At each end of a series of AA cells, one contact passes the current to a wire. Two go in each battery box, 20 a year.
Datum: the cell's axis where it meets the contact's back face; mm.
1. The contact drops from above into a slot 0.7 thick and 11.6 wide, whose floor is 6 below the axis.
2. The wall behind it is 1.2 thick and ends 6 above the axis. A snap finger, 2.2 wide and centred 3.7 to one side, closes over the contact at 6.15.
3. A 4.5 diameter coil spring or an 8 diameter pad is soldered to its front on the axis. The cell presses with about 6 N.
4. A 24 AWG wire is soldered on behind the wall, no higher than 7.9 above the axis.
5. Current: 0.35 A running, 2.6 A for a moment. Indoor air; the surface must stay solderable.

Current and solder settle the material: brass C260 sheet, 0.5 mm, nickel-plated. At 20 a year it is laser-cut and folded once, with no press tool.

The plate is 11 x 12 mm, which leaves 0.3 mm a side in the slot. Its corners are cut off by 1 mm to lead it in. The wall behind takes the cell's 6 N, so the plate need not be stiff.

A 3 mm tag rises from the top edge and folds back over the wall with a 0.5 mm inner radius. This puts the solder joint on the far side, away from the cell, and leaves the snap finger free beside it. The tag reaches 7.6 mm above the axis. Its 1 mm eye takes the wire. Beside the eye 2 x 0.5 = 1.0 mm² of brass remains. At about 28 % of copper's conductivity that equals 0.28 mm² of copper, more than the wire's 0.2 mm².

CAD program (CadQuery, mm):

```python
"""End contact, drawn lying on its back: +y is up in the battery box, and +z points to the cell."""

import cadquery as cq

CONTACT_T = 0.5
CONTACT_H = 12
END_W = 11
CONTACT_CORNER = 1
TAG_W, TAG_L, TAG_R, TAG_RISE, TAG_HOLE, TAG_EYE = 3, 4, 0.5, 0.6, 1, 2.7


def contact_outline(width):
    """Corners of a contact plate about its middle; they are cut off to lead it into its slot."""
    w, h, c = width / 2, CONTACT_H / 2, CONTACT_CORNER
    side = [(w - c, -h), (w, c - h), (w, h - c), (w - c, h)]
    return side + [(-x, y) for x, y in reversed(side)]


bend = CONTACT_H / 2 + TAG_RISE
plate = cq.Workplane("XY").polyline(contact_outline(END_W)).close().extrude(CONTACT_T)

# The solder tag folds over the cross wall
tag = (
    cq.Workplane("YZ")
    .moveTo(CONTACT_H / 2, 0)
    .lineTo(bend, 0)
    .tangentArcPoint((TAG_R, -TAG_R))
    .vLine(-TAG_L)
    .hLine(CONTACT_T)
    .vLine(TAG_L)
    .tangentArcPoint((-TAG_R - CONTACT_T, TAG_R + CONTACT_T))
    .lineTo(CONTACT_H / 2, CONTACT_T)
    .close()
    .extrude(TAG_W / 2, both=True)
)
eye = (
    cq.Workplane("XZ", origin=(0, bend, -TAG_R - TAG_EYE))
    .circle(TAG_HOLE / 2)
    .extrude(2, both=True)
)

result = plate.union(tag).cut(eye)
```
